Body of a small underwater camera boat, 3,000 a year, for 3 m depth. Datum: nose centre; y aft, z up, x to port, mm.
- Window: 46.4 disc from ahead, seat at y 5.2, clear opening 40.
- Camera plate: front at y 17; three 2.2 screws on radius 28.5 at 90, 215, 325 degrees.
- Tray: z 5 to 8, 66 wide, stops at y 21.8.
- Side frames: from y 42, located by 3.4 grooves at z 6.5; each backs the wall at y 94 with a 2 mm doubler and a socket for the thruster's peg.
- Ballast: 32 wide, y 37 to 143, underside z -33 at the front, falling 0.5 degrees aft.
- Thruster pegs: 10.6, at y 94, z -6, each with a 6 x 2 tongue 15 behind, tilted 12 degrees nose-down; 100 N at x 61.
- Tower: y 60 to 128.5 and 32.5 wide at z 36, leaning in 10 degrees all round, 2 wall; wires pass below it.
- Thread ring: y 145.5 to 161.5, 75.9 outside.
- O-ring: 2 cord on 73, at y 165; rim y 168.
- Vent: 2.8 sleeve, y 120, 45 degrees to port.
- Line clip: 1.2 wire, y 160, z 43.5, 60 N.
- Floor: z -42.

Most neighbours are bonded in or on, so I mould the hull in ABS, which takes solvent cement. One long core draws aft with 0.5 degrees of draft. The outside is 80 mm; the wall falls from 3 mm to 1.9 mm near the mouth. At 29 kPa the thin end sees 0.6 MPa, so handling governs.

The core also forms the tray's stops, the frames' keys, two ballast ribs and three screw bosses, each tied to the wall by a web. The ribs run on into the thread ring and key it. The tray's stops run forward to y 7.8, where they are buried in the nose wall. Ended at y 12.8, they would still stand about 1.5 mm proud of the wall, with an open pocket nearly 4 mm long ahead of them, and would lock the core.

Each strut gets a flat seat, a 10.8 mm hole for its peg and a blind groove for its tongue, which fixes the tilt without another leak path. A collar on the roof locates the tower. Two runners, splayed 30 degrees, reach the floor.

The tow eye is about 2.5 mm thick at its hole: 60 N over two 2.5 mm ligaments gives 5 MPa. The vent's seat is a drilled step, 3 mm then 2.2 mm.

The part in CadQuery (millimetres):

```python
"""Main hull."""

import math
import cadquery as cq

AXIS_Z = 42  # hull axis above the floor
DRAFT = 0.5  # long cores and ribs
BOND = 0.1  # cement line
HULL_R = 40
NOSE_L = 42
JOINT_Y = 168  # where the tail begins
BORE_R = 37  # at the end of the nose
MOUTH_LEAD = (0.7, 2)  # the O-ring's lead-in, radial and axial
RIM_R = 26
RIM_W = 1
NOSE_WALL = 2.5
SEAT_R = 23.3
SEAT_Y = 5.2
OPENING_R = 20.25
FOOT_Y, FOOT_L = 95, 84  # two runners
FOOT_SPLAY = 30
FOOT_ROOT_W = 5.8
FOOT_TAPER = 10
VENT_ANGLE = 45  # the boss on the port shoulder
VENT_Y = 120
VENT_BOSS_D = 4.6
VENT_TOP = 42.5
VENT_HOLE, VENT_SEAT_D, VENT_SEAT_L = 2.2, 3, 3  # a drilled step that the vent seats on; the hull is leak-tested through it first
DRILL_POINT = 118
RIB_T = 1.2  # ribs at their thin end
STOP_X = 29  # the tray's front stops
CRADLE_X = 10
KEY_L = 3  # the cradle ribs reach this far into the thread ring
COLLAR_TOP = 43
ROOF_HOLE_Y, ROOF_HOLE_D = 102, 18
WINDOW_T = 2
CARRIER_Y = 19  # its back
CARRIER_T = 2
CARRIER_SCREW_R = 28.5
CARRIER_SCREW_ANGLES = (90, 215, 325)  # uneven, so that it fits one way only
CARRIER_SCREW_D, CARRIER_SCREW_L = 2.2, 9.5
CARRIER_BOSS_D = 5.4
TOWER_Y = 96
TOWER_L = 72
TRANSOM_CUT = 3.5  # its back is flat, for the aerial's jack
TOWER_W = 32.5
TOWER_FOOT_Z = 36
TOWER_LEAN = 10
TOWER_WALL = 2
EYE_Y, EYE_Z = 160, 43.5
EYE_R, EYE_T, EYE_HOLE, EYE_FOOT = 4, 2.4, 3, (9, 5)  # its foot reaches this far forward and aft
RING_Y = 145.5
POD_TILT = 12
STRUT_D = 13
STRUT_Y = 94  # along the hull
STRUT_DROP = 6
PAD_X = 40.3  # the strut's seat on the hull
PEG_D = 10.6  # through the hull's wall and the side frame's socket
TONGUE_AT, TONGUE_SIZE = 15, (6, 2)  # on a web behind the strut; in its blind groove it holds the tilt within 0.7 degrees
TONGUE_X, TONGUE_SEAT_X = 39.6, 41.5  # its end, and the top of the hull's boss round the groove
FRAME_Y = NOSE_L
FRAME_T = 2
FRAME_KEY_L = 4  # a rib of the hull reaches this far into the groove in its back
CHANNEL_X = 33.3
TRAY_Z, TRAY_T = 5, 3
TRAY_FRONT = 22
TRAY_PLAY = 0.2
BALLAST_Y, BALLAST_Z = 37, -33  # front lower edge


def lean(length, angle=DRAFT):
    return length * math.tan(math.radians(angle))


def polar(r, angle):
    return r * math.cos(math.radians(angle)), r * math.sin(math.radians(angle))


def bore_r(y):
    """Radius of the hull's drafted bore."""
    return BORE_R + lean(y - NOSE_L)


def radial(y, angle, r):
    """A plane at radius r from the hull's axis, with z pointing outward at that angle from the top toward port."""
    c, s = polar(1, angle)
    return cq.Plane(origin=(r * s, y, r * c), xDir=(c, 0, -s), normal=(s, 0, c))


def drafted_bar(workplane, width, height, length, taper):
    """A rectangular bar along the workplane's normal; it narrows with a positive taper."""
    inset = 2 * lean(length, taper)
    return (
        workplane.rect(width, height)
        .workplane(offset=length)
        .rect(width - inset, height - inset)
        .loft(ruled=True)
    )


def tongue_seat(side):
    """The hull's boss with the blind groove for the pod's tongue: the boss, and the groove. Side 1 is port."""
    length, thick = TONGUE_SIZE[0] + 4 * BOND, TONGUE_SIZE[1] + 2 * BOND
    aft, up = polar(1, POD_TILT)
    plane = cq.Plane(
        origin=(side * TONGUE_SEAT_X, STRUT_Y + TONGUE_AT * aft, -STRUT_DROP + TONGUE_AT * up),
        xDir=(0, aft, up),
        normal=(-side, 0, 0),
    )
    grow = lean(3, 1)
    top = cq.Sketch().rect(length + 3, thick + 3).vertices().fillet(1.5).reset()
    root = (
        cq.Sketch()
        .rect(length + 3 + 2 * grow, thick + 3 + 2 * grow)
        .vertices()
        .fillet(1.5 + grow)
        .reset()
    )
    boss = cq.Workplane(plane).placeSketch(top, root.moved(cq.Location((0, 0, 3)))).loft(ruled=True)
    groove = cq.Workplane(plane).rect(length, thick).extrude(TONGUE_SEAT_X - TONGUE_X + BOND)
    return boss, groove


def tow_eye():
    """A fin on the hull's back, over the thread ring, as moulded."""
    root = HULL_R - 0.5
    height = EYE_Z + EYE_R - root
    aft, fore = polar(EYE_R, 15), polar(EYE_R, 135)
    outline = (
        cq.Sketch()
        .push([(EYE_Y, EYE_Z)])
        .circle(EYE_R)
        .reset()
        .polygon([
            (EYE_Y - EYE_FOOT[0], root),
            (EYE_Y + EYE_FOOT[1], root),
            (EYE_Y + aft[0], EYE_Z + aft[1]),
            (EYE_Y + fore[0], EYE_Z + fore[1]),
            (EYE_Y - EYE_FOOT[0], root),
        ])
        .clean()
    )
    draft = (
        cq.Workplane("XY", origin=(0, EYE_Y, root))
        .rect(EYE_T + 2 * lean(height, 1), 3 * EYE_FOOT[0])
        .extrude(height, taper=1)
    )
    return (
        cq.Workplane("YZ", origin=(-EYE_T, 0, 0))
        .placeSketch(outline)
        .extrude(2 * EYE_T)
        .intersect(draft)
    )


def tower_plan(inset, z):
    """The tower's outline at its foot, inset: round in front, with a flat back."""
    r = TOWER_W / 2 - inset
    front = TOWER_Y - (TOWER_L - TOWER_W) / 2
    rear = TOWER_Y + (TOWER_L - TOWER_W) / 2
    angle = math.degrees(math.asin((TRANSOM_Y - inset - rear) / r))
    (x, y), (mid_x, mid_y) = polar(r, angle), polar(r, angle / 2)
    return (
        cq.Workplane("XY", origin=(0, 0, z))
        .moveTo(r, front)
        .lineTo(r, rear)
        .threePointArc((mid_x, rear + mid_y), (x, rear + y))
        .lineTo(-x, rear + y)
        .threePointArc((-mid_x, rear + mid_y), (-r, rear))
        .lineTo(-r, front)
        .threePointArc((0, front - r), (r, front))
        .close()
    )


TRANSOM_Y = TOWER_Y + TOWER_L / 2 - TRANSOM_CUT
TRAY_MID = TRAY_Z + TRAY_T / 2
CHANNEL_H = TRAY_T + 2 * TRAY_PLAY


def hull_skin():
    """The hull's outside, solid: nose, feet, vent boss, strut seats, tow eye and the tower's collar."""
    collar_h = COLLAR_TOP - TOWER_FOOT_Z
    inset = TOWER_WALL + lean(collar_h, TOWER_LEAN) + RIB_T
    collar = (
        tower_plan(TOWER_WALL + BOND, TOWER_FOOT_Z)
        .extrude(collar_h, taper=TOWER_LEAN)
        .cut(cq.Solid.makeLoft([
            tower_plan(inset + lean(collar_h, 1), TOWER_FOOT_Z).val(),
            tower_plan(inset, COLLAR_TOP).val(),
        ], True))
    )

    profile = (
        cq.Workplane("XY")
        .moveTo(RIM_R + RIM_W, 0)
        .lineTo(RIM_R, 0)
        .lineTo(SEAT_R, SEAT_Y - WINDOW_T)
        .lineTo(SEAT_R - 0.04, SEAT_Y)
        .lineTo(0, SEAT_Y)
        .lineTo(0, JOINT_Y)
        .lineTo(HULL_R - 0.3, JOINT_Y)
        .lineTo(HULL_R, JOINT_Y - 0.3)
        .lineTo(HULL_R, NOSE_L)
        .tangentArcPoint((RIM_R + RIM_W, 0), relative=False)
        .close()
    )
    rounded = cq.Sketch().face(profile.val()).vertices("<Y").fillet(0.7).reset()
    skin = (
        cq.Workplane("XY")
        .placeSketch(rounded)
        .revolve(360, (0, 0, 0), (0, 1, 0))
        .union(collar)
    )

    floor = cq.Workplane("XY", origin=(0, FOOT_Y, -AXIS_Z - 5)).box(100, 2 * FOOT_L, 10)
    narrowing = 2 * lean(10, FOOT_TAPER)
    for side in (1, -1):
        foot = (
            cq.Workplane(radial(FOOT_Y, 180 + side * FOOT_SPLAY, HULL_R - 0.5))
            .slot2D(FOOT_L, FOOT_ROOT_W, 90)
            .workplane(offset=10)
            .slot2D(FOOT_L - narrowing, FOOT_ROOT_W - narrowing, 90)
            .loft(ruled=True)
            .cut(floor)
        )
        skin = skin.union(foot)

    skin = skin.union(tow_eye())
    skin = skin.union(
        cq.Workplane(radial(VENT_Y, VENT_ANGLE, VENT_TOP - 5)).circle(VENT_BOSS_D / 2).extrude(5)
    )
    for side in (1, -1):
        pad = cq.Solid.makeCone(
            STRUT_D / 2 + 0.07, STRUT_D / 2, 4,
            cq.Vector(side * (PAD_X - 4), STRUT_Y, -STRUT_DROP), cq.Vector(side, 0, 0),
        )
        peg_r = PEG_D / 2 + BOND
        peg = cq.Solid.makeCone(
            peg_r, peg_r - lean(6, 1), 6,
            cq.Vector(side * PAD_X, STRUT_Y, -STRUT_DROP), cq.Vector(-side, 0, 0),
        )
        boss, groove = tongue_seat(side)
        skin = skin.union(pad).union(boss).cut(peg).cut(groove)
    return skin.cut(cq.Solid.makeCone(
        ROOF_HOLE_D / 2 - 0.2, ROOF_HOLE_D / 2, 9,
        cq.Vector(0, ROOF_HOLE_Y, COLLAR_TOP - 9), cq.Vector(0, 0, 1),
    ))


def hull_room():
    """The room inside the hull, less the tray's stops, the side frames' keys, the ballast's cradle and the carrier's bosses."""
    back, rim_y, lead_y = SEAT_Y + NOSE_WALL, SEAT_Y - 0.4, JOINT_Y - MOUTH_LEAD[1]
    room = (
        cq.Workplane("XY")
        .moveTo(RIM_R + 1.1, rim_y)
        .lineTo(SEAT_R + 2.2, rim_y)
        .lineTo(SEAT_R + 2, back)
        .lineTo(OPENING_R + 0.1, back)
        .lineTo(OPENING_R, SEAT_Y)
        .lineTo(0, SEAT_Y)
        .lineTo(0, JOINT_Y)
        .lineTo(bore_r(JOINT_Y) + MOUTH_LEAD[0], JOINT_Y)
        .lineTo(bore_r(lead_y), lead_y)
        .lineTo(BORE_R, NOSE_L)
        .tangentArcPoint((RIM_R + 1.1, rim_y), relative=False)
        .close()
        .revolve(360, (0, 0, 0), (0, 1, 0))
    )

    start = CARRIER_Y - 11  # the tray's stops and the ballast's ribs run this far forward, into the nose wall, so that the core draws
    cradle_l = RING_Y + KEY_L - start
    cradle_top = BALLAST_Z + lean(BALLAST_Y - start)
    for side in (1, -1):
        stop = drafted_bar(
            cq.Workplane("XZ", origin=(side * HULL_R, TRAY_FRONT - TRAY_PLAY, TRAY_MID)),
            2 * (HULL_R - STOP_X), TRAY_T - 0.6, TRAY_FRONT - start, -1,
        )
        key = drafted_bar(
            cq.Workplane("XZ", origin=(side * HULL_R, FRAME_Y + FRAME_KEY_L, TRAY_MID)),
            2 * (HULL_R - CHANNEL_X - FRAME_T - 2 * BOND), CHANNEL_H - 2 * BOND,
            FRAME_Y + FRAME_KEY_L - TRAY_FRONT, -DRAFT,
        )
        cradle = drafted_bar(
            cq.Workplane("ZX", origin=(side * CRADLE_X, start, cradle_top - 5)),
            10, RIB_T + 2 * lean(cradle_l), cradle_l, DRAFT,
        )
        room = room.cut(stop).cut(key).cut(cradle)

    # Screw bosses, each tied to the wall by a web
    seat_y = CARRIER_Y - CARRIER_T
    forward = cq.Vector(0, -1, 0)
    for angle in CARRIER_SCREW_ANGLES:
        c, s = polar(1, angle)
        centre = cq.Vector(CARRIER_SCREW_R * c, seat_y, CARRIER_SCREW_R * s)
        boss = cq.Solid.makeCone(CARRIER_BOSS_D / 2, CARRIER_BOSS_D / 2 + 0.13, 13, centre, forward)
        web_r = CARRIER_SCREW_R + 4
        web = drafted_bar(
            cq.Workplane(cq.Plane(origin=(web_r * c, seat_y - 0.5, web_r * s), xDir=(c, 0, s), normal=(0, -1, 0))),
            6, 1.6, 8, -1,
        )
        screw = cq.Solid.makeCone(
            0.4 * CARRIER_SCREW_D + 0.04, 0.4 * CARRIER_SCREW_D - 0.04,
            CARRIER_SCREW_L - CARRIER_T + 0.8, centre, forward,
        )
        room = room.cut(boss).cut(web).union(screw)
    return room


hull = (
    hull_skin()
    .cut(hull_room())
    .copyWorkplane(cq.Workplane(radial(VENT_Y, VENT_ANGLE, VENT_TOP)))
    .hole(VENT_SEAT_D, VENT_SEAT_L)
    .copyWorkplane(cq.Workplane(radial(VENT_Y, VENT_ANGLE, VENT_TOP - VENT_SEAT_L)))
    .cskHole(VENT_HOLE, VENT_SEAT_D, DRILL_POINT, 5)
    .copyWorkplane(cq.Workplane("YZ", origin=(EYE_T, EYE_Y, EYE_Z)))
    .hole(EYE_HOLE, 2 * EYE_T)
)

result = hull
```
